An oil gauge stands on the cover of a sealed transformer and must be removable. Design the threaded seat on the cover that holds it.
- The cover is mild steel, 6 mm thick, with a 42 mm hole on the gauge's axis.
- The gauge's foot has a thread M42 × 1.5. It reaches 15 mm below a collar that is 60 mm across; the first 3 mm under the collar are undercut.
- A flat rubber gasket with a 43 mm bore lies under the collar, squeezed to 3 mm. It needs a face at least 6 mm wide.
- The foot's tip must not touch the cover.
- The joint to the cover is permanent and tight to hot oil at 35 kPa.
- Outdoors; 600 a year.

A 6 mm cover is too thin to hold this thread, so the seat is a separate ring welded on top. Mild steel matches the cover and welds to it without special filler. It is turned, because the top face must be flat and square to the thread for the gasket.

With the gasket at 3 mm, the foot enters 15 - 3 = 12 mm. I make the ring 16 mm high, which leaves 4 mm between the foot's tip and the cover. The foot's undercut lies inside the gasket, so nearly all of the 12 mm carries thread.

The outside is 58 mm, just inside the 60 mm collar. That gives 8 mm of wall round the thread for the weld, and a flat gasket face 7 mm wide between the two 0.5 mm chamfers. Paint is masked off the thread.

The part in OpenSCAD (millimetres):

```openscad
// Gauge socket.

$fn = 180;

SOCKET_D = 58;
SOCKET_H = 16;
GAUGE_THREAD = 42;
EDGE = 0.5;

module boss(d, thread_d, height) {
    rotate_extrude()
        polygon([
            [thread_d / 2, 0],
            [d / 2, 0],
            [d / 2, height - EDGE],
            [d / 2 - EDGE, height],
            [thread_d / 2 + EDGE, height],
            [thread_d / 2, height - EDGE]
        ]);
}

boss(SOCKET_D, GAUGE_THREAD, SOCKET_H);
```
